Needed: the small half of a servo's first compound gear, 1,500 a year.

- Datum: its lower end, z up.
- It turns on a fixed pin of 3.98 mm, between thrust faces at z -0.05 and 4.05.
- A thin steel wheel, z 0 to 1.5, is pressed on it and drives it. The wheel's hole is broached to the pinion's own tooth form, cut off at 6.2 mm across.
- It drives a 57-tooth wheel: module 0.4, 20 degrees, shift -0.4, face z 1.8 to 3.8, axis 14.4 mm away, ratio 3.8.
- Torque 0.20 N m at the worst stall; up to about 3,000 rpm; greased.
- The press fit will close a thin bore by an estimated 0.015 mm.

Centres and ratio give 15 teeth of module 0.4, shifted +0.4 to suit the wheel. The teeth run the full 4 mm, so a single hobbing pass makes both the gear and the drive into the pressed wheel.

Over the lowest 1.5 mm the teeth are cut down to 6.22 mm. They bite 0.02 mm into the 6.2 mm hole, and the step where full teeth begin stops the wheel. No key or weld is needed.

The tooth force is 0.20 N m / 3 mm = 67 N on a face of 2 mm, and the flanks see many turns, so the steel is 16MnCr5, case-hardened and ground.

Between tooth root and bore there is only 0.65 mm. The press fit squeezes this ring, so the bore is ground to 4.02 mm, and the pinion still turns freely on its pin under the wheel.

The part in build123d (millimetres):

```python
"""First pinion."""

from collections import namedtuple
from functools import cache
from math import acos, cos, pi, radians, sin, tan
from build123d import *

Gear = namedtuple("Gear", "module teeth shift width")
SHIFT, PRESSURE_ANGLE, THINNING = 0.4, 20, 0.02  # each tooth is thinned for backlash
WHEEL_1 = Gear(0.3, 70, -SHIFT, 1.5)
PINION_1 = Gear(0.4, 15, SHIFT, 4)
Seat = namedtuple("Seat", "d length pilot land")
SEAT_1 = Seat(6.2, WHEEL_1.width, 5.6, None)
LAND_L, TIP_ROOM = 1.2, 0.1
PRESS = 0.02
Pin = namedtuple("Pin", "d length foot bush_d flange_d shim_d")  # the fixed pin that the pinion turns on; only its d is used here
MIDDLE_PIN = Pin(4, 21.8, 2.7, 5.5, 7, 8)
BORE_CLOSURE = 0.02  # the first pinion's thin bore closes in its wheel's press fit, and is ground larger by this much


def tip_d(gear):
    return gear.module * (gear.teeth + 2 + 2 * gear.shift)


BREAK = 0.2  # chamfer at the lower end of the shortened teeth
UP = (Align.CENTER, Align.CENTER, Align.MIN)
DOWN = (Align.CENTER, Align.CENTER, Align.MAX)


def polar(r, angle):
    return r * cos(angle), r * sin(angle)


def edges_at(part, z):
    """The outer edges of the flat faces at height z."""
    return [e for f in part.faces().filter_by(Plane.XY) if abs(f.center().Z - z) < 1e-4 for e in f.outer_wire().edges()]


@cache
def teeth(gear):
    """Involute spur gear with its first tooth on +x."""
    m, z, alpha = gear.module, gear.teeth, radians(PRESSURE_ANGLE)
    base, tip = m * z / 2 * cos(alpha), tip_d(gear) / 2
    root = tip - 2.25 * m
    foot = root + 0.2 * m
    start = max(base, foot)
    half = (m * (pi / 2 + 2 * gear.shift * tan(alpha)) - THINNING) / (m * z) + tan(alpha) - alpha
    radii = [start + (tip - start) * (k / 4) ** 1.5 for k in range(5)]
    flank = [(r, half - tan(acos(base / r)) + acos(base / r)) for r in radii]
    pitch = 2 * pi / z
    with BuildLine() as tooth:
        for side in (-1, 1):
            Spline([polar(r, side * a) for r, a in flank])
            if start > foot:
                Line(polar(foot, side * half), polar(start, side * half))
        ThreePointArc(polar(tip, -flank[-1][1]), (tip, 0), polar(tip, flank[-1][1]))
        ThreePointArc(polar(foot, flank[0][1]), polar(root, pitch / 2), polar(foot, pitch - flank[0][1]))
    outline = Wire([edge.rotate(Axis.Z, 360 * k / z) for k in range(z) for edge in tooth.edges()])
    with BuildSketch() as plan:
        add(Face(outline))
    return plan.sketch


gear = PINION_1
seat = SEAT_1
pin = MIDDLE_PIN
closure = BORE_CLOSURE

with BuildPart() as pinion:
    Cylinder((seat.d - TIP_ROOM if seat.land else seat.d + PRESS) / 2, seat.length, align=UP)
    chamfer(edges_at(pinion, 0), BREAK)
    with Locations((0, 0, seat.length)):
        if seat.land:
            Cylinder((seat.land + PRESS) / 2, LAND_L, align=DOWN)
        Cylinder(tip_d(gear), gear.width - seat.length, align=UP)
    extrude(teeth(gear), gear.width, mode=Mode.INTERSECT)
    Hole((pin.d + closure) / 2)

result = pinion.part
```
